A hanging load carrier is steadied in its loading stations by rollers at its lower corners, which run between fixed guides. Design the arm that holds one roller.

Requirements:
- The frame's bottom tube is steel, 100 mm square. Its outer face is 110 mm from the roller's axis.
- The roller is bought: 72 mm in diameter, 25 wide, on a vertical M12 stud whose collar seats 50 mm above the tube's underside. The roller hangs below the seat, its middle 19 mm down.
- A load that lands on one side presses the roller towards the tube with up to 940 N.
- The roller must be replaceable from below.
- The arm lives indoors and takes knocks.
- 480 are needed a year.

The guide pushes the roller straight towards the frame, so the arm is pressed endways and, as the roller hangs below it, bent. A flat plate does it, laser cut from S235 like the frame's other plates and welded to the tube.

The stud sets the thickness: 15 mm gives its M12 thread 14 mm of length, and the roller unscrews from below. The force acts 26.5 mm under the plate's middle, which makes 25 Nm. Across the hole, where 48 mm of width remain, that is 14 MPa. The push itself adds 1.3, which makes 15 MPa, and S235 yields at 235.

The plate is 60 wide, narrower than the 72 mm roller, so the roller meets the guide first. Its end is a half circle about the stud, which leaves 24 mm of steel round the hole and no corner to catch on anything. The straight part is 110 long, from the roller's axis to the tube. The hole is tapped and the arm painted after welding.

The part in OpenSCAD (millimetres):

```openscad
// Outrigger. The origin is on the stud's axis, in the collar's seat, 50 above the tube's underside; the tube lies towards -x.

$fn = 96;

POST_W = 120;
BOTTOM_TUBE_W = 100;
OUTRIGGER_W = 60;
OUTRIGGER_T = 15;
STEADY_X = 270;
OUTRIGGER_L = STEADY_X - POST_W / 2 - BOTTOM_TUBE_W;
STEADY_STUD_D = 12;

module outrigger() {
    linear_extrude(height = OUTRIGGER_T)
        difference() {
            union() {
                circle(d = OUTRIGGER_W);
                translate([-OUTRIGGER_L, -OUTRIGGER_W / 2])
                    square([OUTRIGGER_L, OUTRIGGER_W]);
            }
            circle(d = STEADY_STUD_D);
        }
}

outrigger();
```
